A wire feeder for a laser welder needs a part that carries its feed plate and gear motor on the case floor, 400 times a year. Measured from the wire's line midway between the two drive rolls, and from the feed plate's back face, the floor pad lies 98.5 mm down, with M5 screws coming up 45 mm to each side, 16 and 34 mm in front of that face; the plate brings 4 mm dowels at ±56 mm, 4 mm up, and M4 screws at ±59 mm, 21 mm down, and ±36 mm, 54 mm down. The 1.5 kg motor has a 40 mm spigot, 3 mm long, and four M5 threads on a 52 mm circle, and its axis must stand 35.7 mm below the wire, as its pinion meshes at 35 mm centres with gears borne in the plate; a jammed spool loads the wire with 245 N.

The gears mesh properly only if motor and feed plate keep their 35 mm centres, so both are mounted on one sheet. It is 4 mm S235, laser-cut, folded once and powder-coated. The motor's seat is cut small and then bored in one holding with the dowels' 4.04 mm hole and slot, because cutting and folding alone would not hold the centres. This is done after coating: 0.06 mm of powder on each wall would close the 4.04 mm hole to 3.92 mm, too small for its dowel, and spoil the motor's seat. The slot is 6 mm long along the wire, so the dowels' spacing cannot bind.

Four millimetres take the whole 3 mm spigot and give the plate's M4 screws 4/0.7 = 5.7 turns. The foot folds forward under the plate, where the floor's screws come up, and has 6.4 mm holes for M5 clinch nuts, so the screws are driven from below. The web stands along the wire and takes the wire's pull edgewise: 245 N × 98.5 mm = 24.1 N·m, or 24.1/0.09 = 268 N on each pair of floor screws.

The model, in build123d:

```python
"""Feed bracket. The motor's seat (H7) and the dowels' hole and slot are cut in one holding: they set the gears' centres.

The origin lies on the wire, midway between the drive rolls: x along the wire, y up, z forward; the feed plate's back face is at z = -40.
UP, FRONT and BACK are named for the case's axes: on this part they point forward, down and up."""

from math import cos, radians, sin, sqrt, tan
from build123d import *

CUT = Mode.SUBTRACT
UP = (0, 0, 1)
FRONT = (0, -1, 0)
BACK = (0, 1, 0)
CLEAR = {2.5: 2.9, 3: 3.4, 4: 4.5, 5: 5.5, 6: 6.6}  # clearance holes
CLINCH = {3: (4.2, 6.3, 1.5), 4: (5.4, 7.9, 2.0), 5: (6.4, 8.7, 2.0)}  # hole, body across, body high
FOOT_H = 20
T = 1.5
FLOOR_Z = FOOT_H + T
WIRE_Z = 122
ROLL_D = 30
ROLL_U = 28
WIRE_SUNK = 0.3  # the guides' axis under the rolls' rim: every size of wire runs within 0.2 of it
ROLL_V = WIRE_SUNK - ROLL_D / 2
MODULE = 1
GEAR_TEETH = 42
PINION_TEETH = 28
PINION_V = ROLL_V - sqrt((MODULE * (GEAR_TEETH + PINION_TEETH) / 2) ** 2 - ROLL_U**2)
PLATE_BACK = -40
PLATE_U = 68
PLATE_SCREWS = [(s * u, v) for s in (1, -1) for u, v in ((59, -21), (36, -54))]
PLATE_PINS = [(s * 56, 4) for s in (1, -1)]
BRACKET_T, BRACKET_HALF, BRACKET_FOOT, DOWEL_SLOT = 4, PLATE_U - 2, 38, (6, 4.04)  # slot: long, and as wide as the other dowel's hole
BRACKET_PAD_T = 2
BRACKET_SCREWS = [(u, z) for u in (-45, 45) for z in (-24, -6)]
MOTOR_FACE = PLATE_BACK - BRACKET_T
MOTOR_SPIGOT = 40
MOTOR_PCD = 52


def peg(point, along, d, length, mode=Mode.ADD):
    with BuildSketch(Plane(point, z_dir=along)) as circle:
        Circle(d / 2)
    extrude(circle.sketch, length, dir=along, mode=mode)


def drill(point, along, d, depth):
    peg(point, along, d, depth, CUT)


def flange(a, b, out, up, leg, t=T, angle=90, mitre=(0, 0)):
    """A bend of inner radius t and its straight leg. a to b: where it starts on the outer face; out: onward in the sheet; up: to the inside."""
    a, b, out, up = map(Vector, (a, b, out, up))
    along, turn = (b - a).normalized(), radians(angle)
    arc = lambda r, f: a + up * 2 * t + (out * sin(f * turn) - up * cos(f * turn)) * r
    bend = Wire([Edge.make_three_point_arc(*(arc(2 * t, f) for f in (0, 0.5, 1))), Edge.make_line(arc(2 * t, 1), arc(t, 1)),
                 Edge.make_three_point_arc(*(arc(t, f) for f in (1, 0.5, 0))), Edge.make_line(arc(t, 0), a)])
    p, way = arc(2 * t, 1), (out * cos(turn) + up * sin(turn)) * leg
    q = p + b - a
    face = Face(Wire.make_polygon([p, q, q + way - along * leg * tan(radians(mitre[1])), p + way + along * leg * tan(radians(mitre[0]))]))
    add([Solid.extrude(Face(bend), b - a), Solid.extrude(face, arc(t, 1) - p)])


def on_circle(d, count, start=45):
    return [(d / 2 * cos(radians(start + 360 * k / count)), d / 2 * sin(radians(start + 360 * k / count))) for k in range(count)]


foot, wide = FLOOR_Z + BRACKET_PAD_T - WIRE_Z, BRACKET_HALF
with BuildPart() as bracket:
    with BuildSketch(Plane.XY.offset(MOTOR_FACE)) as web:
        Polygon((-wide, foot + 2 * BRACKET_T), (wide, foot + 2 * BRACKET_T), (wide, 14), (-wide, 14), align=None)
        fillet(web.vertices().group_by(Axis.Y)[-1], 6)
        with Locations((0, PINION_V)):
            Circle(MOTOR_SPIGOT / 2, mode=CUT)
            with Locations(*on_circle(MOTOR_PCD, 4)):
                Circle(CLEAR[5] / 2, mode=CUT)
        with Locations(*PLATE_SCREWS):
            Circle(2, mode=CUT)
        with Locations(PLATE_PINS[0]):
            Circle(DOWEL_SLOT[1] / 2, mode=CUT)
        with Locations(PLATE_PINS[1]):
            SlotOverall(*DOWEL_SLOT, mode=CUT)
    extrude(amount=BRACKET_T)
    flange((-wide, foot + 2 * BRACKET_T, MOTOR_FACE), (wide, foot + 2 * BRACKET_T, MOTOR_FACE), FRONT, UP, BRACKET_FOOT, BRACKET_T)
    for u, z in BRACKET_SCREWS:
        drill((u, foot, z), BACK, CLINCH[5][0], BRACKET_T)

result = bracket.part
```
